This is the front end of a hollow drive shaft in a robot's wrist. All positions run back from its front face.

- 0 to 32 mm: a bevel pinion, bore 36, with a 10 × 6 × 25 key. Peak torque 74 N m.
- 32 to 44: a 61908 ball bearing, bore 40. A thin shim of 36 bore lies between it and the pinion.
- 46 to 53: a lip seal for a Ø45 shaft, which shuts in the wrist's grease.
- From 53 on, the housing's bore is 47.
- 103: the end of the shaft's tube, bore 32, to which the part is welded.
- 118: a 6804 bearing in that tube; its outer ring must be held and its inner ring must run free.
- Through the middle: a Ø20 shaft at another speed.
- Yearly need: 120.

One piece needs a hard seal track and a weldable end. 16MnCr5 gives both: only the track is case-hardened, and the rest stays low in carbon. It is turned from tube.

The diameters step up from the front, 36, 40 and 45, so pinion and bearing slide on from one side, each to its shoulder. The Ø45 runs on to 103, with 1 mm of room in the housing, and its end is the shoulder for the tube. A spigot of 31.96 by 15 centres the weld.

The bore is 22, which clears the inner shaft by 1 mm. Under the 3.5 deep keyseat 3.5 of wall is left. The key's straight 15 mm presses on the seat with 74,000 / 18 / (15 × 3.5) = 78 MPa.

The spigot's end holds the 6804's outer ring, and a Ø26 recess, 2 deep, clears its inner one. Track and seats are ground after the shaft is welded and straightened, since welding pulls them out of line.

The model, in build123d:

```python
"""J5 front stub."""

import math
from collections import namedtuple
from build123d import *

DRAFT = 1.2
LEAD = 0.8
SLIP = 0.04
PITCH = {3: 0.5, 4: 0.7, 5: 0.8, 6: 1, 8: 1.25, 10: 1.5, 12: 1.75, 16: 2, 20: 2.5, 24: 3, 25: 1.5}
KEYS = {15: (5, 5, 3), 24: (8, 7, 4), 36: (10, 6, 3.5), 40: (12, 8, 5), 42: (12, 8, 5), 65: (12, 8, 5), 70: (12, 8, 5)}  # DIN 6885: width, height, depth in the shaft
DRILL_POINT = 118
SEAL_LEAD = (2, 6)  # depth and length of the taper that a lip seal is pushed over
GROOVE_W = 4
GROOVE_DEEP = 2.4


def sin(angle):
    return math.sin(math.radians(angle))


def cos(angle):
    return math.cos(math.radians(angle))


def polar(r, angle):
    return r * cos(angle), r * sin(angle)


Round = namedtuple("Round", "u v r")  # an outline runs round this circle
Turned = namedtuple("Turned", "outer inner sealed", defaults=[(), 0])  # steps of (diameter, length) from z = 0; sealed: the diameter that ends in a lip seal's taper
Drilled = namedtuple("Drilled", "at d depth tap ream sink", defaults=[0, False, 0])  # at: the mouth; tap: depth of thread; sink: diameter of a lead-in
Sunk = namedtuple("Sunk", "at d depth")  # a screw head's counterbore; at: its floor
Bored = namedtuple("Bored", "at d depth lead", defaults=[LEAD, LEAD])  # a seat with a lead-in, or without a depth the lead-in alone; at: the mouth
Faced = namedtuple("Faced", "at d spigot spigot_h high spare", defaults=[0, 0, 14, 0])  # a round face, with a spigot left standing; spare: a middle that is left alone
Planed = namedtuple("Planed", "at length width high", defaults=[14])
Grooved = namedtuple("Grooved", "at corners inset", defaults=[0])  # an O-ring's groove along an outline
Keyseat = namedtuple("Keyseat", "d z length")  # in a shaft, on its +x side
AXES = {"X": lambda t: Plane.YZ.offset(t), "Y": lambda t: Plane.XZ.offset(-t), "Z": lambda t: Plane.XY.offset(t)}


def outline(corners, inset=0.0):
    """A closed wire through corners (u, v, fillet radius) and round circles."""
    if len(corners) == 1:
        return Wire.make_circle(corners[0].r - inset, Plane((corners[0].u, corners[0].v, 0)))
    if sum(a[0] * b[1] - b[0] * a[1] for a, b in zip(corners, [*corners[1:], corners[0]])) < 0:
        corners = corners[::-1]
    spots = [(Vector(c[0], c[1]), c.r if isinstance(c, Round) else 0) for c in corners]
    normals = [math.degrees(math.atan2((q - p).Y, (q - p).X) - math.acos((r - s) / (q - p).length)) for (p, r), (q, s) in zip(spots, [*spots[1:], spots[0]])]
    arcs = []
    for k, (corner, (centre, r)) in enumerate(zip(corners, spots)):
        turn = (normals[k] - normals[k - 1]) % 360
        if not r:
            turn -= 360 * (turn > 180)
            r = math.copysign(corner[2], turn)
            centre -= Vector(*polar(r / cos(turn / 2), normals[k - 1] + turn / 2))
        arcs.append([centre + Vector(*polar(r - inset, normals[k - 1] + turn * part)) for part in (0, 0.5, 1)])
    return Wire([edge for arc, after in zip(arcs, [*arcs[1:], arcs[0]]) for edge in (Edge.make_three_point_arc(*arc), Edge.make_line(arc[2], after[0]))])


def slab(corners, axis, low, high, parting=0, edge=0, draft=DRAFT, inset=0):
    """An outline drawn along an axis, with draft away from the mould's parting and rounded ends."""
    widest = min(max(parting, low), high)
    levels = sorted({low, widest, high}) if draft else [low, high]
    wires = [AXES[axis](t) * outline(corners, inset + abs(t - widest) * math.tan(math.radians(draft))) for t in levels]
    solid = Solid.make_loft(wires, ruled=True)
    ends = [t for t in (low, high) if edge and (t != widest or not draft)]
    rim = [e for e in solid.edges() if any(all(abs(tuple(e @ s)["XYZ".index(axis)] - t) < 1e-4 for s in (0, 0.5, 1)) for t in ends)]
    return solid.fillet(edge, rim) if rim else solid


def cored(corners, axis, low, high, edge=0, inset=0):
    """A room that a sand core leaves: no draft."""
    return slab(corners, axis, low, high, edge=edge, draft=0, inset=inset)


def spun(profile, at=Pos()):
    """(radius, z) points turned about the z of a place."""
    return at * Solid.revolve(Face(Wire.make_polygon([(r, 0, z) for r, z in profile])), 360, Axis.Z)


def rod(d, low, high, at=Pos()):
    return at * Solid.make_cylinder(d / 2, high - low, Plane.XY.offset(low))


def block(x0, x1, y0, y1, z0, z1):
    return Solid.make_box(x1 - x0, y1 - y0, z1 - z0, Plane((x0, y0, z0)))


def cut(*solids):
    add(list(solids), mode=Mode.SUBTRACT)


def length(turned):
    return sum(step[1] for step in turned.outer)


def contour(turned):
    """The half section of a turned piece, with a lead-in on every outside corner."""
    sides = []
    for steps in (turned.outer, turned.inner or [(0, length(turned))]):
        levels = [sum(step[1] for step in steps[:k]) for k in range(len(steps) + 1)]
        sides.append([(d / 2, z) for (d, _), *ends in zip(steps, levels, levels[1:]) for z in ends])
    points, section = [Vector(*p) for p in dict.fromkeys(sides[0] + sides[1][::-1])], []
    for before, here, after in zip([points[-1], *points], points, [*points[1:], points[0]]):
        size = min(LEAD, 0.3 * (here - before).length, 0.3 * (after - here).length)
        broken = here.X and size > 0.35 and (here - before).cross(after - here).Z > 0
        sizes = SEAL_LEAD[::-1] if 2 * here.X == turned.sealed and after.X < here.X else (size, size)
        section += [here + (p - here).normalized() * s for p, s in zip((before, after), sizes)] if broken else [here]
    return [(round(p.X, 3), round(p.Y, 3)) for p in section]


def turn(turned):
    with BuildSketch(Plane.XZ) as section:
        Polygon(*contour(turned), align=None)
    revolve(section.sketch, Axis.Z)


def tool_path(feature):
    """What a machined feature takes away."""
    if isinstance(feature, Drilled):
        r = (feature.d - (PITCH[feature.d] if feature.tap else 0)) / 2
        thread = [(feature.d / 2, 0), (feature.d / 2, -feature.tap), (r, -feature.tap)] if feature.tap else [(r, 0)]
        thread = [(feature.sink / 2, 0), (r, r - feature.sink / 2)] if feature.sink else thread
        return spun([(0, 0), *thread, (r, -feature.depth), (0, -feature.depth - r / math.tan(math.radians(DRILL_POINT / 2)))], feature.at)
    if isinstance(feature, Sunk):
        return rod(feature.d, 0, feature.depth + 1, feature.at)
    if isinstance(feature, Bored):
        r = feature.d / 2
        return spun([(0, 1), (r + feature.lead + 1, 1), *((r, -z) for z in sorted({feature.lead, feature.depth})), (0, -feature.depth)], feature.at)
    if isinstance(feature, Faced):
        r, h = feature.spigot / 2, feature.spigot_h
        spigot = [(r, 0), (r, h - LEAD), (r - LEAD, h), (feature.spare / 2, h)] if r else [(feature.spare / 2, 0)]
        return spun([*spigot, (feature.spare / 2, h + feature.high), (feature.d / 2, h + feature.high), (feature.d / 2, 0)], feature.at)
    if isinstance(feature, Planed):
        return feature.at * block(-feature.length / 2, feature.length / 2, -feature.width / 2, feature.width / 2, 0, feature.high)
    if isinstance(feature, Grooved):
        outer, inner = (feature.at * cored(feature.corners, "Z", -GROOVE_DEEP, 0.1, inset=feature.inset + way * GROOVE_W / 2) for way in (-1, 1))
        return outer - inner
    return key_shape(feature)


def machine(features):
    for kind in (Planed, Faced, Bored, Grooved, Keyseat, Sunk, Drilled):
        if paths := [tool_path(feature) for feature in features if isinstance(feature, kind)]:
            cut(*paths)


def key_shape(seat):
    width, height, depth = KEYS[seat.d]
    ends = [Round(0, seat.z + way * (seat.length - width) / 2, width / 2) for way in (-1, 1)]
    return cored(ends, "X", seat.d / 2 - depth, seat.d / 2 - depth + height)


SPIGOT_L = 15
J5_BORE = 32
J5_FRONT_STUB = Turned([(36, 32), (40, 12), (45, 59), (J5_BORE - SLIP, SPIGOT_L)], [(22, 116), (26, 2)])  # its seal's track is hardened; the recess clears the 6804's inner ring
J5_FRONT_KEY = Keyseat(36, 16, 25)

with BuildPart() as stub:
    turn(J5_FRONT_STUB)
    machine([J5_FRONT_KEY])

result = stub.part
```
